- Carries one driven wheel's axle in an indoor robot, so that floor loads stay out of the gearbox.
- Datum: the inner face of a 4 mm steel bracket, on the axle line; outward is positive.
- Bracket: a 50.2 mm hole, and four 5.5 mm holes on a 65 mm circle, with screws from outside.
- Bearings, 20 × 42 × 12: one from −48 to −36, one from −10.5 to +1.5. The axle is 25 mm thick between them.
- The wheel's middle is at +76, and can carry 471 N.
- A pulley turns just outside the bracket; nothing may stand past +4. A 26 mm spacer on the axle leads to it.
- A gearbox of 56 mm diameter lies parallel, 75.7 mm away, from −50 to 0. Seen along the axle, it lies midway between two of the four holes. It must be pushed away from the axle to tighten the belt, and held there.
- 200 a year.

Two bearings in line are what matters, so I turn the housing from 6061-T6 bar and bore both seats from one end in one setting.

The wheel's overhang loads the outer bearing with 471 × (80.5 + 37.5) / 37.5 = 1,480 N. On a seat of 42 by 12 that is 2.9 MPa, which aluminium takes easily.

The bore of 42 ends at a lip of 37 mm, against which the outer bearing stops. The lip still passes the 26 mm spacer. A circlip groove at the inner end keeps the other bearing in.

A 50 mm pilot centres the housing in the bracket and ends flush with its outer face. Behind it a flange of 78 by 10 mm bears on the inner face, with four M5 threads for the screws from outside.

The body is 54 mm across, so its wall is 6 mm. One M5 thread through that wall, between the bearings at −23, takes the screw that pushes the gearbox away.

The part in build123d (millimetres):

```python
"""Axle housing. z runs outward along the axle, with the brief's datum at z = 172; the gearbox lies toward +x."""

import math
from build123d import *

WALL_X = 172
WALL_T = 4
WHEEL_BEARING, WHEEL_BEARING_XS = (20, 42, 12), (124, 161.5)  # 6004
HOUSING_FROM, HOUSING_D, HOUSING_FLANGE, HOUSING_PILOT, HOUSING_PCD = 118, 54, (78, 10), 50, 65
JACK_X = 149
DOWN = (Align.CENTER, Align.CENTER, Align.MAX)
CUT = Mode.SUBTRACT


def sin(degrees):
    return math.sin(math.radians(degrees))


def cos(degrees):
    return math.cos(math.radians(degrees))


def polar(r, angles):
    """Points on a circle; the angles count from -y toward +x."""
    return [(r * sin(a), -r * cos(a)) for a in angles]


def nearest(shapes, point):
    return min(shapes, key=lambda s: (s.center() - Vector(point)).length)


def outline(points, plane=Plane.XY):
    """A closed sketch through points; a third number rounds that corner."""
    with BuildSketch(plane) as sketch:
        with BuildLine():
            Polyline(*[p[:2] for p in points], close=True)
        make_face()
        for x, y, r in (p for p in points if len(p) == 3):
            fillet(nearest(sketch.vertices(), (x, y)), r)
    return sketch.sketch


def turned(points):
    """The half section (radius, z) of a turned piece."""
    return outline(points, Plane.XZ)


def bores(places, d, depth=None):
    """Holes in the part that is being built, down each place's -z; without a depth, through a thin wall."""
    with Locations(*places):
        Cylinder(d / 2, depth or 16, align=DOWN if depth else Align.CENTER, mode=CUT)


WALL_OUT = WALL_X + WALL_T
DIAGONALS = (45, 135, 225, 315)
ACROSS = Plane((0, 0, 0), x_dir=(0, 0, 1), z_dir=(1, 0, 0)).location  # turns z to +x, and x to +z
HOUSING_SCREWS = polar(HOUSING_PCD / 2, DIAGONALS)
HOUSING_LIP, CIRCLIP_42 = WHEEL_BEARING_XS[1] + WHEEL_BEARING[2], (1.75, 1.85, 44.5)  # DIN 472: ring, groove width, groove


def housing_outside():
    body, flange, pilot, back = HOUSING_D / 2, HOUSING_FLANGE[0] / 2, HOUSING_PILOT / 2, WALL_X - HOUSING_FLANGE[1]
    return [(body - 1, HOUSING_FROM), (body, HOUSING_FROM + 1), (body, back, 1), (flange - 0.5, back), (flange, back + 0.5), (flange, WALL_X - 0.5), (flange - 0.5, WALL_X), (pilot, WALL_X), (pilot, WALL_OUT - 0.5), (pilot - 0.5, WALL_OUT)]


def housing_inside():
    seat = WHEEL_BEARING[1] / 2
    return [(seat + 1, HOUSING_FROM), (seat, HOUSING_FROM + 1), (seat, HOUSING_LIP), (seat - 2.5, HOUSING_LIP), (seat - 2.5, WALL_OUT)]


def groove(r0, r1, z0, z1):
    """Cuts a turned groove in the part that is being built."""
    revolve(turned([(r0, z0), (r1, z0), (r1, z1), (r0, z1)]), Axis.Z, mode=CUT)


with BuildPart() as housing:
    revolve(turned(housing_outside() + housing_inside()[::-1]), Axis.Z)
    groove(0, CIRCLIP_42[2] / 2, WHEEL_BEARING_XS[0] - CIRCLIP_42[1], WHEEL_BEARING_XS[0])
    bores([(*p, WALL_X) for p in HOUSING_SCREWS], 5, HOUSING_FLANGE[1])  # tapped M5
    bores([Pos(HOUSING_D / 2, 0, JACK_X) * ACROSS], 5, HOUSING_D / 4)  # tapped M5, for the screw that tightens the belt

result = housing.part
```
